The depth at which a bevel pinion meshes is set at assembly by the distance between two aluminium castings, and this part fills that distance, nominally 0.5 mm. From the pinion's axis, one casting has a 71 mm square face, two opposite sides of which draw in by 0.6 mm each toward the corners, with a 50 mm bore; the other has a 71 mm square foot with 11 mm corner radii and a 49.96 mm nose that enters the bore. Four M6 screws at (±25, ±25) mm clamp the joint, an O-ring on the nose, 51 mm across before it is squeezed, already keeps the oil in, the joint's edge is hosed down, and 2,500 gearboxes a year each need one, picked from several thicknesses.

Thickness is what matters here, so the part is cut from precision strip, whose thickness needs no further work. A laser cuts the same outline from every thickness in the set without tooling. The cut edges are then deburred, as a burr would add to the thickness. The edge is open to hose water, which points to stainless steel 304.

The outline is a 70 mm square with 10.5 mm corners, 0.5 mm inside the foot's edge all round. Inside the other casting's two drawn-in sides it keeps 0.5 mm at their middle and 0.09 mm near the corners, so nothing sticks out while the shim is centred. The 50.4 mm hole clears the nose, and 6.6 mm holes clear the screws. The full face lies between the castings, so the clamping force is spread and the joint stays square.

Lying here, and not behind a bearing, the shim can be changed by undoing four screws and drawing the nose out of its bore. The O-ring stands 0.3 mm proud of the shim's hole all round, so it comes off the nose before the old shim and goes back on after the new one. The setting of the pinion's bearings is left alone.

The part in CadQuery (millimetres):

```python
"""Pinion shim. It lies between the two castings, so that four screws free it and the bearings keep their setting."""

import cadquery as cq

CLEAR = {3: 3.4, 4: 4.5, 6: 6.6, 8: 9}
SHIM = 0.5  # nominal: the thickness is picked at assembly to set the pinion's depth
NECK_W = 71
NECK_BORE = 50
NECK_SCREW = 25


result = (
    cq.Workplane("XY")
    .box(NECK_W - 1, NECK_W - 1, SHIM, centered=(True, True, False))
    .edges("|Z")
    .fillet(10.5)
    .cut(cq.Workplane("XY").circle(NECK_BORE / 2 + 0.2).extrude(SHIM))
    .cut(
        cq.Workplane("XY")
        .rect(2 * NECK_SCREW, 2 * NECK_SCREW, forConstruction=True)
        .vertices()
        .circle(CLEAR[6] / 2)
        .extrude(SHIM)
    )
)
```
